This gear passes the drive to the output wheel of a hobby servo and sees the second-highest torque in the train: 0.18 N m at stall. Measure heights from the top of the gear beneath it.

- It turns at up to 162 rpm on a fixed 1.5 mm steel pin that is held at both ends. The upper socket should reach as far down the pin as possible; its boss is about 4.3 mm across.
- Input, 4:1: pinion of 9 teeth, module 0.4, 25 degrees, shift +0.33, heights 6.6 to 11.0, centres 9.0 mm.
- Output, 3:1: wheel of 27 teeth, module 0.6, 25 degrees, shift -0.11, heights 0.2 to 6.6, centres 11.0 mm.
- The output shaft, 6.6 mm across, rises past the gear on that 11.0 mm centre.
- Roof at 11.8. The output shaft's upper bearing, 10 mm across, hangs below it, down to 11.3.
- Greased, in damp room air; 200,000 a year.

The output wheel lies low and the input pinion high, so the 36-tooth wheel goes on top and its own 9-tooth pinion points down. The wheel's tip circle of 15.1 mm passes the output shaft with about 0.15 mm to spare.

To let the socket reach down, the wheel's top is dished, 9.2 mm across and 1.8 mm deep. That shortens the pin's free span by the same 1.8 mm, and the gear runs against the socket's boss on the dish's floor.

The pinion pushes with 62 N at stall. At module 0.6 over 6.4 mm of contact, force / (face x module) is 16 MPa; the wheel's 26 N over 4.1 mm at module 0.4 gives the same. I estimate root peaks near 50 MPa, under acetal's yield of 65, still to be tested.

Moulded acetal needs no bush on the steel pin. The bore has 0.05 mm of play.

The model, in FreeCAD:

```python
"""Third gear. Built with its wheel down; it is turned over about x when fitted.

z = 0 is the wheel's top, which lies 11.0 above the gear beneath once fitted.
GEAR_1_TOP, GEAR_3_Z and TRAIN_TOP are heights above the servo's underside.
"""

import FreeCAD as App
import Part
from FreeCAD import Vector
from math import acos, cos, pi, radians, sin, tan

DRAFT = 1
PLAY = 0.1  # at thrust faces
LEAD_IN = 0.3
WHEEL_2 = (0.4, 36, 25, -0.33, 15.1, 13.24)
WHEEL_3 = WHEEL_2
PINION_4 = (0.6, 9, 25, 0.46, 7.0, 4.26)
THINNING = 0.05  # each tooth is thinned by this part of its module
GEAR_1_TOP = 26.7
GEAR_3_Z, GEAR_3_FACE, DISH_D, DISH_DEPTH = GEAR_1_TOP + PLAY, 4.1, 9.2, 1.8  # the cover's boss reaches down into the dish
TRAIN_TOP = 37.7
LONG_PIN_D = 1.5
RUNNING_PLAY = 0.05


def lean(height, angle):
    """How far a wall of that height leans at that angle."""
    return height * tan(radians(angle))


def teeth(gear, turn=0.0):
    """An involute spur gear's outline with round roots; a tooth points along x unless it is turned by a part of a pitch."""
    module, count, pressure_angle, shift, tip_d, root_d = gear
    angle, pitch = radians(pressure_angle), 2 * pi / count
    r_base, r_tip, r_root = module * count / 2 * cos(angle), tip_d / 2, root_d / 2
    r_foot = max(r_base, r_root + 0.35 * module)
    involute = lambda a: tan(a) - a
    half = lambda r: (pi / 2 + 2 * shift * tan(angle) - THINNING) / count + involute(angle) - involute(acos(r_base / r))
    polar = lambda r, a: Vector(r * cos(a), r * sin(a), 0)
    flank = [r_foot + (r_tip - r_foot) * t for t in (0, 0.12, 0.35, 0.65, 1)]
    rising, falling = Part.BSplineCurve(), Part.BSplineCurve()
    rising.interpolate([polar(r, -half(r)) for r in flank])
    falling.interpolate([polar(r, half(r)) for r in reversed(flank)])
    tooth = [
        rising.toShape(),
        Part.Arc(polar(r_tip, -half(r_tip)), polar(r_tip, 0), polar(r_tip, half(r_tip))).toShape(),
        falling.toShape(),
        Part.Arc(polar(r_foot, half(r_foot)), polar(r_root, pitch / 2), polar(r_foot, pitch - half(r_foot))).toShape(),
    ]
    outline = [edge.rotated(Vector(0, 0, 0), Vector(0, 0, 1), 360 * (i + turn) / count) for i in range(count) for edge in tooth]
    return Part.Face(Part.Wire(outline))


def bore(d, depth, lead_in=LEAD_IN, taper=0.0):
    """A hole's room from its mouth at z = 0 upward, with a lead-in chamfer."""
    points = [(0, 0), (d / 2 + lead_in, 0), (d / 2, lead_in), (d / 2 - lean(depth - lead_in, taper), depth), (0, depth), (0, 0)]
    profile = Part.Face(Part.makePolygon([Vector(x, 0, z) for x, z in points]))
    return profile.revolve(Vector(0, 0, 0), Vector(0, 0, 1), 360)


height = TRAIN_TOP - GEAR_3_Z
dish = Part.makeCone(DISH_D / 2, DISH_D / 2 - lean(DISH_DEPTH, 5 * DRAFT), DISH_DEPTH)
dish = dish.makeFillet(0.6, [e for e in dish.Edges if e.CenterOfMass.z > DISH_DEPTH - 0.01])

wheel = teeth(WHEEL_3, turn=0.5).extrude(Vector(0, 0, GEAR_3_FACE))
pinion = teeth(PINION_4).translated(Vector(0, 0, GEAR_3_FACE)).extrude(Vector(0, 0, height - GEAR_3_FACE))
gear = wheel.fuse(pinion).removeSplitter()
gear = gear.cut(dish)
hole = bore(LONG_PIN_D + RUNNING_PLAY, height)
hole.Placement = App.Placement(Vector(0, 0, height), App.Rotation(Vector(1, 0, 0), 180))
gear = gear.cut(hole)

result = gear
Part.show(result)
```
